- Joins two columns on the left of a paint dispenser, carries a pail shelf outside and a pump deck on top.
- Datum: x inward from this part's outer face; y from the front column's front face; z from the floor.
- Front column: rear face at y = 112, M8 at x = 25, z = 790, 1,080 and 1,350.
- Rear column: y = 1,280 to 1,392, against the inner face; M8 at y = 1,305, z = 915, 985 and 1,270.
- Pail shelf: M8 at z = 954, y = 200, 520, 880 and 1,200. Its two gussets: M8 at y = 145 and 1,255, z = 778 and 851; their heels press at z = 722.
- Pump deck: underside at z = 1,400, M6 screws from above at x = 16, y = 145, 490, 880, 1,250 and 1,600.
- Load: three 300 N pails, 222 mm outboard.
- 60 a year, in a room with paint splashes.

The pails try to peel the shelf off: 900 x 222 / 232 = 861 N pulls at the shelf's bolts and presses at the gussets' heels. A flat sheet is weak that way, so the load should enter it close to the columns.

The web is 2.66 mm 304, laser-cut and folded. Its main body runs from z = 877 to 1,400. Only two legs go down to 722, one at each column, to back the gussets; the space between them stays open. The rear column's lower two bolts stand beside the shelf's corner, where the pull is greatest.

A 44 mm flange bolts to the front column. A 25 mm flange along the top stiffens the sheet and holds five M6 clinch nuts for the deck. The web runs on to y = 1,620 to carry the deck's overhang.

Peak stress is estimated at 203 MPa while the rear pail is set down, against a yield of 215. That is thin, and needs a load test.

The model, in build123d:

```python
"""Side web left."""

import math
from collections import namedtuple
from build123d import *

FRAME_T = 3.04
SHELF_T = 2.66
COVER_T = 1.52
BEND_R = {FRAME_T: 4, SHELF_T: 2.7, COVER_T: 1.6}
CLEAR = {3: 3.4, 4: 4.5, 5: 5.5, 6: 6.6, 8: 9}  # clearance holes
Clinch = namedtuple("Clinch", "hole body high")
CLINCH = {4: Clinch(5.4, 7.9, 2), 5: Clinch(6.4, 8.7, 2), 6: Clinch(8.7, 11, 4)}  # clinch nuts and studs are the hardened kind, for stainless sheet
RACK_X, COLUMN_D, FLANGE_W = 178, 112, 44  # half width, depth, flange of an upright
REAR_Y = 1280
BOLT_X = 153
LOWER_Z = 477
TIER = 926
UPPER_Z = LOWER_Z + TIER
WEB_END, WEB_LOW, WEB_LEG, WEB_FLANGE = 1620, 877, 78, 25
WEB_FRONT_BOLTS_Z = (790, 1080, 1350)
WEB_REAR_BOLTS_Z, WEB_REAR_BOLT_IN = (915, 985, 1270), 25  # the lower two stand beside the pail shelf's corner and take its pull into the upright
DECK_SCREW_X, DECK_SCREWS_Y = 162, (145, 490, 880, 1250, 1600)
SHELF_L = 1170
SHELF_Y = 700
SHELF_BOLTS_Y, SHELF_BOLT_UP = (-500, -180, 180, 500), 28
GUSSET_H = 204
GUSSET_BOLT_IN = 30
GUSSET_BOLTS_DOWN = (75, 148)
SIDES = (-1, 1)
CUT = Mode.SUBTRACT


def slab(plane, outline, depth, mode=Mode.ADD):
    """A polygon on a plane, extruded along its normal."""
    with BuildSketch(plane) as sketch:
        Polygon(*outline, align=None)
    extrude(sketch.sketch, depth, dir=plane.z_dir, mode=mode)


def holes(plane, spots, d, depth=8):
    """Holes at (x, y) on a plane, to both sides of it."""
    with Locations(*[plane * Pos(*spot) for spot in spots]):
        Cylinder(d / 2, 2 * depth, mode=CUT)


def setback(t, angle=90):
    """From where the outer faces would meet to where the bend begins."""
    return (BEND_R[t] + t) * math.tan(math.radians(abs(angle)) / 2)


def fold(plane, a, b, angle, flange, t):
    """Bends a flange to the left of the edge a to b of a sheet that lies on plane; a positive angle folds it toward the normal.
    flange is its flat length, or a function from its plane to its far corners. Returns that plane: x along the edge, y outward."""
    start, along = plane.from_local_coords(a), plane.from_local_coords(b) - plane.from_local_coords(a)
    length, edge = along.length, Plane(start, x_dir=along, z_dir=plane.z_dir)
    axis = Axis(start + plane.z_dir * (BEND_R[t] + t if angle > 0 else -BEND_R[t]), along if angle > 0 else -along)
    with BuildSketch(Plane(start, x_dir=along, z_dir=-edge.y_dir)) as section:
        Rectangle(length, t, align=(Align.MIN, Align.MIN))
    revolve(section.sketch, axis, abs(angle))
    swung = lambda v: v.rotate(Axis((0, 0, 0), axis.direction), abs(angle))
    bent = Plane(axis.position + swung(start - axis.position), x_dir=along, z_dir=swung(plane.z_dir))
    slab(bent, [(0, 0), (length, 0), *(flange(bent) if callable(flange) else [(length, flange), (0, flange)])], t)
    return bent


def front(y):
    """The upright plane at y that faces the operator: its coordinates are x and z."""
    return Plane.XZ.offset(-y)


def level(z):
    return Plane.XY.offset(z)


def shelf_bolts():
    """y and z of the bolts that hold a pail shelf and its gussets on a web."""
    return ([(SHELF_Y + y, TIER + SHELF_BOLT_UP) for y in SHELF_BOLTS_Y]
            + [(SHELF_Y + end * (SHELF_L / 2 - GUSSET_BOLT_IN), TIER - down) for end in SIDES for down in GUSSET_BOLTS_DOWN])


side = -1

t, s = SHELF_T, setback(SHELF_T)
y0, top, foot, rear = COLUMN_D + s, UPPER_Z - FRAME_T - s, TIER - GUSSET_H, REAR_Y + COLUMN_D
with BuildPart() as web:  # its two legs back the gussets
    slab(Plane.YZ, [(y0, foot), (COLUMN_D + WEB_LEG, foot), (COLUMN_D + WEB_LEG, WEB_LOW), (REAR_Y - WEB_LEG, WEB_LOW), (REAR_Y - WEB_LEG, foot),
                    (rear, foot), (rear, WEB_LOW), (WEB_END, WEB_LOW), (WEB_END, top), (y0, top)], t)
    fold(Plane.YZ, (y0, top), (WEB_END, top), 90, WEB_FLANGE - s, t)
    fold(Plane.YZ, (y0, foot), (y0, top), 90, FLANGE_W - s, t)
    holes(front(COLUMN_D), [(RACK_X - BOLT_X, z) for z in WEB_FRONT_BOLTS_Z], CLEAR[8])
    holes(Plane.YZ, shelf_bolts() + [(REAR_Y + WEB_REAR_BOLT_IN, z) for z in WEB_REAR_BOLTS_Z], CLEAR[8])
    holes(level(top + s), [(RACK_X - DECK_SCREW_X, y) for y in DECK_SCREWS_Y], CLINCH[6].hole)
    if side > 0:
        mirror(about=Plane.YZ, mode=Mode.REPLACE)

result = web.part
```
